Four small cranks guide the orbiting tray of a tube mixer. Each crank's long shank turns in a fixed support that stands on the base plate; this is that support. Heights are from the plate's top.

- Two 608 bearings (22 mm outside, 7 mm wide): upper one from 60 to 67 mm, lower one from 4 to 11 mm. Their inner rings reach 12.5 mm in diameter.
- The shank ends 2.9 mm below the lower bearing, with a retaining ring on it.
- Base plate: steel, 10 mm thick, reachable from below.
- Nothing may reach further than 18 mm from the crank's axis.
- Load: 25 N downwards, up to 100 N if the tray rests on one corner, and 145 N sideways at 75 mm height, turning at up to 2,500 rpm.
- Occasional drips of water or sample.
- 4,000 a year.

The sideways load turns with the crank, so the outer rings would creep in a loose seat. Both seats are therefore press fits, bored to 21.98 mm. Turned 6061 aluminium suits this: a plain column, 34 mm across and 67 mm high, with one seat bored in each end.

A 19 mm bore between the seats leaves a shoulder behind each outer ring and clears the inner rings. The lower seat is sunk by 4 mm, so the shank's end turns 1.1 mm above the plate.

Three M3 screws come up through the plate on a 28 mm circle. That puts 1.5 mm of metal both inside and outside each thread. The tipping moment is 145 N x 75 mm = 10.9 N m, which pulls the hardest-loaded screw with about 290 N, well within an M3. The threads are 11.5 mm deep for screws that enter by 10 mm.

CAD program (FreeCAD, mm):

```python
"""Pedestal."""

import FreeCAD as App
import Part
from FreeCAD import Vector
from math import cos, radians, sin

EDGE = 0.5
MINI_M = 3
# its seat is drawn in the middle of the fit's band
B608 = {"outside": 22, "width": 7, "shoulder": 19, "tight": 0.018}  # N7: the load runs round all outer rings
RECESS = 4  # of the lower bearing, from the foot of the column
PEDESTAL_D, PEDESTAL_H, PEDESTAL_PCD, BLOCK_THREAD = 34, 67, 28, 11.5


def ring_of(diameter, count, start=0):
    """Evenly spaced places on a pitch circle."""
    angles = [radians(start + 360 * i / count) for i in range(count)]
    return [Vector(diameter / 2 * cos(a), diameter / 2 * sin(a), 0) for a in angles]


PEDESTAL_SCREWS = ring_of(PEDESTAL_PCD, 3, 60)
d = PEDESTAL_D
height = PEDESTAL_H
bearing = B608
screws = PEDESTAL_SCREWS
thread_d = MINI_M

block = Part.makeCylinder(d / 2, height)
block = block.cut(Part.makeCylinder(bearing["shoulder"] / 2, height))
seat_r = (bearing["outside"] - bearing["tight"]) / 2
for z, depth in ((height - bearing["width"], bearing["width"]), (0, RECESS + bearing["width"])):
    block = block.cut(Part.makeCylinder(seat_r, depth, Vector(0, 0, z)))

ends = [e for e in block.Edges
        if isinstance(e.Curve, Part.Circle)
        and min(abs(e.CenterOfMass.z), abs(e.CenterOfMass.z - height)) < 1e-4]
block = block.makeChamfer(EDGE, ends)

for place in screws:
    block = block.cut(Part.makeCylinder(thread_d / 2, BLOCK_THREAD, place))

result = block
Part.show(result)
```
